- Each of two small servo motors in a robot's wrist drives a toothed belt. This part holds one motor and lets its belt be tensioned. Needed: 800 a year.
- Motor: flange 40 mm square and 6 mm thick, spigot 30 × 2.5 mm, four 3.4 mm holes on a 46 mm circle at 45°.
- Seat in the casting: four flat bosses, about 13 mm across, with M4 threads on a grid of 60 × 28 mm. The motor hangs through a window of 48 × 44 mm between them. Room on the bosses: 80 × 54 mm.
- Belt: leaves within 12° of the seat's long side. The motor needs about 3 mm of travel that way.
- Working pull: 44 N at peak, beside the belt's tension.
- Closed, dry space.

The motor's flange is smaller than the window, so a plate must bridge it and slide. It is laser-cut from 4 mm S235, with no bend, and zinc-plated.

At 76 × 44 mm it covers the four bosses. Four slots on the 60 × 28 mm grid are 4.5 mm wide and let the plate move 1.5 mm either way along the seat. The motor keeps 4 mm to each end of the window when centred, so it never touches. The belt leaves at a small angle to the slots, and nearly all of the travel tightens it.

The 30.3 mm hole takes the motor's spigot. The motor's screws come from its own side, into four M3 threads in the plate. Four millimetres give them 4 / 0.5 = 8 turns, so no nuts stand on the belt's side.

CAD program (build123d, mm):

```python
"""Motor plate."""

import math
from typing import NamedTuple
from build123d import *

X, Y, Z = Vector(1, 0, 0), Vector(0, 1, 0), Vector(0, 0, 1)
COARSE = {2.5: 0.45, 3: 0.5, 4: 0.7, 5: 0.8, 6: 1, 8: 1.25, 10: 1.5, 12: 1.75, 16: 2}
CLEARANCE = {2.5: 2.9, 3: 3.4, 4: 4.5, 5: 5.5, 6: 6.6, 8: 9, 10: 11, 12: 13.5, 16: 18}
LEAD_IN = 0.5


class Holes(NamedTuple):
    """Like holes in one face; out points away from the material, sink is a counterbore's diameter and depth."""
    points: list
    out: Vector
    d: float
    depth: float
    kind: str = "clear"
    sink: tuple = (0, 0)
    pitch: float = 0
    through: bool = True


def tapped(points, out, size, depth, through=False, sink=(0, 0), pitch=0):
    return Holes([Vector(p) for p in points], out, size, depth, "tap", sink, pitch or COARSE[size], through)


def polar(r, angle):
    return r * math.cos(math.radians(angle)), r * math.sin(math.radians(angle))


def ring(centre, axis, d, count, start=0, skip=()):
    """A bolt circle about X, Y or Z; angles run from y to z, from x to z and from x to y."""
    u, v = (Y, Z) if axis.X else (X, Z) if axis.Y else (X, Y)
    return [Vector(centre) + u * a + v * b for a, b in (polar(d / 2, start + 360 * k / count) for k in range(count) if k not in skip)]


def frame(origin, z, x=None):
    return Location(Plane(origin=origin, x_dir=x, z_dir=z))


class Seat(NamedTuple):
    """A stepped bore from its chamfered mouth inward: (diameter, depth from the mouth); lead is the chamfer's width, slope its angle to the axis."""
    mouth: tuple
    out: Vector
    steps: tuple
    lead: float = LEAD_IN
    slope: float = 45


class Motor(NamedTuple):
    flange: float
    thick: float
    side: float
    length: float
    spigot: tuple
    circle: float
    screw: float
    shaft: tuple
    shoulder: float
    end_screw: float
    bearing: tuple
    seal: tuple = ()


WRIST_MOTOR = Motor(40, 6, 40, 115, (30, 2.5), 46, 3, (8, 26), 5, 0, (10, 22, 6))
MOTOR_PLATE, MOTOR_PLATE_GRID, TENSION_SLOT = (76, 44, 4), (60, 28), 3
MOTOR_PLATE_PILOT = WRIST_MOTOR.spigot[0] + 0.3
MOTOR_PLATE_THREADS = tapped(ring((0, 0, 0), Z, WRIST_MOTOR.circle, 4, 45), -Z, 3, MOTOR_PLATE[2], True)


def half_section(points):
    """(radius, z) points as a face to revolve about Z."""
    return Face(Wire.make_polygon([(r, 0, z) for r, z in points]))


def hole_line(h):
    (sink_d, sink_depth), r = h.sink, h.d / 2
    line = [(0, 0), (sink_d / 2, 0), (sink_d / 2, -sink_depth), (r, -sink_depth)] if sink_d else [(0, 0), (r, 0)]
    if h.through:
        return line + [(r, -h.depth), (0, -h.depth)]
    core, floor = (r - h.pitch / 2, h.depth + 2.5 * h.pitch) if h.kind == "tap" else (r - 0.1, h.depth + 1)
    return line + [(r, -h.depth), (core, -h.depth), (core, -floor), (0, -floor - core * math.tan(math.radians(20)))]


def bores(*features):
    """The solids that holes and stepped seats take away."""
    out = []
    for f in features:
        if isinstance(f, Seat):
            line, top = [(0, 0), (f.steps[0][0] / 2 + f.lead, 0)], f.lead / math.tan(math.radians(f.slope))
            for d, depth in f.steps:
                line, top = line + [(d / 2, -top), (d / 2, -depth)], depth
            line, points = line + [(0, -top)], [f.mouth]
        else:
            line, points = hole_line(f), f.points
        out += [Solid.revolve(half_section(line), 360, Axis.Z).moved(frame(p, f.out)) for p in points]
    return out


with BuildPart() as part:
    with BuildSketch():
        RectangleRounded(*MOTOR_PLATE[:2], 5)
        Circle(MOTOR_PLATE_PILOT / 2, mode=Mode.SUBTRACT)
        with GridLocations(*MOTOR_PLATE_GRID, 2, 2):  # slots to tension the belt
            SlotCenterToCenter(TENSION_SLOT, CLEARANCE[4], mode=Mode.SUBTRACT)
    extrude(amount=MOTOR_PLATE[2])
    add(bores(MOTOR_PLATE_THREADS), mode=Mode.SUBTRACT)

result = part.part
```
